The front and rear of a cabinet's plinth are the same part, seen at floor level and painted. Datum: middle of the outer face's lower edge.

- The plinth is 748 mm wide, 318 mm from front to rear and 60 mm high. The end rails are 18 mm thick and mitred at 45 degrees.
- The cabinet's floor board lies on top. It has holes for 8 x 35 mm dowels, 12 mm deep, 200 mm either side of the middle and 9 mm behind the outer face.
- In each corner a block 60 mm wide, from 296 to 356 mm off the middle, carries a levelling foot. The foot's axis is 16 mm from the block's outer face and should stand 22 mm behind the plinth's face, to keep the base wide.
- Loaded, the cabinet brings up to 1,600 N.
- Two per cabinet, 400 a year.

A foot 22 mm behind the face, in a block that needs 16 mm in front of the foot's axis, puts the block's face 6 mm behind the rail's outer face. An 18 mm rail is therefore housed 12 mm deep for each block, and 6 mm of it is left in front.

I use the same 18 mm MDF as the end rails, 748 x 60 mm. The ends are mitred on the saw, so no end face shows. The housings are 60.2 mm wide, which gives the block a slip fit for glue. They run the full height, so the block drops in from either side, and they stop where the inner face meets the end rail. The mitre itself is left whole.

Two dowel holes in the upper edge, 25 mm deep, take the 23.5 mm of dowel that the floor board leaves. On a flat floor the rail stands directly on it, and 1,600 N is a light load for its long lower edge.

The model, in FreeCAD:

```python
"""Long plinth rail."""

import FreeCAD as App
import Part
from FreeCAD import Vector

WIDTH = 800
DEPTH = 370
PLINTH_H = 60
BOARD = 18
DOOR_T = 22
DOOR_GAP = 4  # room behind a shut door, to press it in
BOX_D = DEPTH - DOOR_T - DOOR_GAP
DOWEL_D, DOWEL_L, DOWEL_IN_FACE = 8, 35, 11.5  # glued dowels
EDGE_BORE = DOWEL_L - DOWEL_IN_FACE + 1.5
INSET = DEPTH - BOX_D
PLINTH_W = WIDTH - 2 * INSET
LONG_DOWEL = 200
BLOCK = 60
HOUSING_W = BLOCK + 0.2
HOUSING_D = 12
HOUSING_X = (PLINTH_W - HOUSING_W) / 2 - BOARD
BOTH = (-1, 1)

# Right half of the outline: a 45 degree mitre, then the housing in the back
half = [
    (PLINTH_W / 2, 0),
    (PLINTH_W / 2 - BOARD, BOARD),
    (PLINTH_W / 2 - BOARD, BOARD - HOUSING_D),
    (HOUSING_X - HOUSING_W / 2, BOARD - HOUSING_D),
    (HOUSING_X - HOUSING_W / 2, BOARD),
]

# Origin: middle of the lower edge of the long face
outline = [Vector(x, y, 0) for x, y in half + [(-x, y) for x, y in reversed(half)]]
rail = Part.Face(Part.makePolygon(outline + outline[:1])).extrude(Vector(0, 0, PLINTH_H))
bores = [
    Part.makeCylinder(
        DOWEL_D / 2, EDGE_BORE, Vector(s * LONG_DOWEL, BOARD / 2, PLINTH_H), Vector(0, 0, -1)
    )
    for s in BOTH
]
rail = rail.cut(bores)

result = rail
Part.show(result)
```
